- Swinging frame that holds a film roller and feels the film's tension.
- It pivots on a fixed upright shaft, 12 mm across, which also carries a fixed roller of 40 mm.
- It swings 22° between two level plates, 550 mm apart.
- An inductive sensor, 12 mm across, looks down through the upper plate from 1.5 mm above the upper arm. It sits 30 mm from the pivot and, at rest, 17° from the arm's middle line, on the side that the arm swings away from. The arm's edge must cross its face over the whole swing.
- The moving roller, also 40 mm across, turns on a shaft 541 mm long, parallel to the pivot and 70 mm from it. An M6 screw holds this shaft below, and a pin with an M6 thread above.
- Film tension and a balancing spring load it with up to 12 Nm about the pivot. The spring pulls at the upper end only.
- The film's tail is threaded by hand: leave 25 mm free beside the fixed roller.
- One per machine, 400 a year.

Two arms must move as one, though the spring pulls only the upper. A single strip of 4 mm S235, laser-cut and folded to a tall C, does this without welding. It is zinc plated.

The arms are 28 mm wide and stand 541 mm apart inside, to suit the roller's shaft. Outside they measure 549 mm, which leaves 0.5 mm to each plate. At 30 mm from the pivot, half their width spans 28°, so the upper arm's edge starts 11° past the sensor's middle and ends 11° short of it.

The upright spine stands on the far side of the pivot, turned 140° from the arms, so it keeps out of the film's loop. Its inner face is 50 mm from the pivot, and 30 mm clear of the fixed roller. Its 28 mm width lies along the swing, where it has to drag the lower arm with it. Hands pass its long cut edges when the film is threaded. Left square, these could cut a hand, so all four are broken by 0.3 mm before plating; the model shows them square.

The pivot holes are 12.2 mm, the shaft's screw holes 6.6 mm. Beside the pivot hole, 12 Nm makes about 25 MPa.

The part in CadQuery (millimetres):

```python
"""Dancer frame. It is built about its pivot, with its spine on -x. z is the height above the floor; the lower plate's top is at z = 920."""

import math
import cadquery as cq


def polar(radius, degrees, about=(0, 0)):
    return about[0] + radius * math.cos(math.radians(degrees)), about[1] + radius * math.sin(math.radians(degrees))


BASE_Z, PLATE_T, TOP_Z = 912, 8, 1470
BASE_TOP = BASE_Z + PLATE_T
IDLER_SHAFT = 12
DANCER_ARM = 70
DANCER_T = 4
DANCER_W = 28
SPINE_R, SPINE_TURN = 52, 140  # the frame's upright, and its angle from the arms
IDLER_LOW, IDLER_TOP = BASE_TOP + DANCER_T + 0.5, TOP_Z - DANCER_T - 0.5

low, high, turn = IDLER_LOW - DANCER_T / 2, IDLER_TOP + DANCER_T / 2, 180 - SPINE_TURN
half = DANCER_T / 2

# the bent sheet; each inside radius is one thickness
frame = (
    cq.Workplane("XZ")
    .polyline(
        [
            (0, low - half),
            (-SPINE_R - half, low - half),
            (-SPINE_R - half, high + half),
            (0, high + half),
            (0, high - half),
            (-SPINE_R + half, high - half),
            (-SPINE_R + half, low + half),
            (0, low + half),
        ]
    )
    .close()
    .extrude(DANCER_W / 2, both=True)  # the spine's long cut edges are broken by 0.3 before plating, and are drawn square
    .edges("|Y")
    .filter(lambda e: abs(e.Center().x - (-SPINE_R + half)) < 0.01)
    .fillet(DANCER_T)
    .edges("|Y and <X")
    .fillet(2 * DANCER_T)
)

for z in (low, high):
    arm = (
        cq.Workplane("XY", origin=(0, 0, z))
        .center(*polar(DANCER_ARM / 2, turn))
        .slot2D(DANCER_ARM + DANCER_W, DANCER_W, turn)
        .extrude(DANCER_T / 2, both=True)
    )
    frame = frame.union(arm)

holes = (
    cq.Workplane("XY")
    .circle(IDLER_SHAFT / 2 + 0.1)
    .moveTo(*polar(DANCER_ARM, turn))
    .circle(3.3)
    .extrude(TOP_Z)
)

result = frame.cut(holes)
```
